Two links drive the elbow of a robot's arm, and a pin like this joins them at each end to the part between them. Measured from the middle of the joint, the links fill 10.5 to 16.5 mm on both sides; the middle part is 10 mm thick at one end of the links and 20 mm at the other, and every bore is 8 mm. The joint passes up to 1,430 N, shared by the links, while it swings slowly back and forth in rain and dust. Nothing else holds the links on sideways, and they must come off for service; 80 pins are used each year.

Bending decides the pin, and the thinner middle part is the worse case. Each link brings 715 N at 13.5 mm from the middle, and each half of the 10 mm part pushes back at 2.5 mm. That gives 715 N × 11 mm = 7.9 N m and 159 MPa in a 7.96 mm pin. I turn it from 420 stainless, sold hardened and tempered with a yield of 600 MPa. It also wears well in the bores and resists rust.

The pin is 33.4 mm long, 0.4 mm more than the 33 mm over the links. Screws in its ends can then be tightened fully without clamping the joint.

Both ends are tapped M5, 10 mm deep, for button-head screws whose heads keep the links on. The tap drill stops 4.3 mm short of the middle on each side, so the most stressed section stays solid. The ends are chamfered 0.4 mm to enter the bores.

The model, in CadQuery:

```python
"""Link pin."""

import cadquery as cq

PITCH = 0.8  # M5, ISO 261 coarse
LEAD_IN = 0.4  # chamfer on seats, spigots and shaft ends
LINK_T = 6
LINK_Y = 10.5
PIN_D = 8

LINK_PIN_L = 2 * (LINK_Y + LINK_T) + 0.4
d = PIN_D
length = LINK_PIN_L

pin = (
    cq.Workplane("XY")
    .circle((d - 0.04) / 2)
    .extrude(length / 2, both=True)
    .edges("%CIRCLE")
    .chamfer(LEAD_IN)
)

# A blind thread in each end, drilled three pitches deeper.
for end in ("<Z", ">Z"):
    pin = (
        pin.faces(end)
        .workplane(origin=(0, 0, 0))
        .cboreHole(round(5 - PITCH, 1), 5, 10, depth=10 + 3 * PITCH)
    )

result = pin
```
